A robot's connector box is screwed to a flat, milled iron pad, with the cables passing straight through from one to the other. The joint must keep dust and oil mist out. From the centre of the pad:

- Cable opening: 90 x 60 mm.
- Four M8 screws at ±75 and ±24 mm, and an M6 earth screw at 75, 0. Their holes open into the box, so they must lie inside the sealed line.
- The box has a groove for the seal, 10 mm wide and 2 mm deep. Its middle line is a rectangle of 176 x 77 mm with 12 mm corner radii.
- Box and pad must touch metal to metal round the groove, for the earth connection and a firm seat.
- The box comes off rarely, for repairs.
- Needed: 1000 a year.

Only five screws press the joint, and the metal faces have to meet, so the seal must be soft. I take closed-cell foam, 3 mm thick. In the 2 mm groove it is squeezed by a third, enough to follow a milled face without holding the box off.

The ring is 9 mm wide on the groove's middle line, which leaves 0.5 mm each side for the foam to spread and makes it easy to lay in. It measures 185 x 86 mm outside. The inner edge, at 83.5 mm, passes 4 mm outside the M8 holes, so one seal covers the port and all the screws.

It is cut in one piece on a steel-rule die. Strip laid in the groove would waste less sheet, but its butt joint would be the place to leak.

CAD program (CadQuery, mm):

```python
"""Port gasket."""

import cadquery as cq

GASKET_THICK = 3
PORT_GASKET, PORT_GASKET_WIDTH = (2 * 88, 2 * 38.5, 12), 9  # its middle line (length, width, corner radius), round the port and all five screws


def grown(oblong, by):
    """A block of the gasket's thickness, its rounded rectangle grown by so much all round."""
    length, width, r = oblong
    return (
        cq.Workplane("XY")
        .rect(length + 2 * by, width + 2 * by)
        .extrude(GASKET_THICK)
        .edges("|Z")
        .fillet(r + by)
    )


gasket = grown(PORT_GASKET, PORT_GASKET_WIDTH / 2).cut(grown(PORT_GASKET, -PORT_GASKET_WIDTH / 2))

result = gasket
```
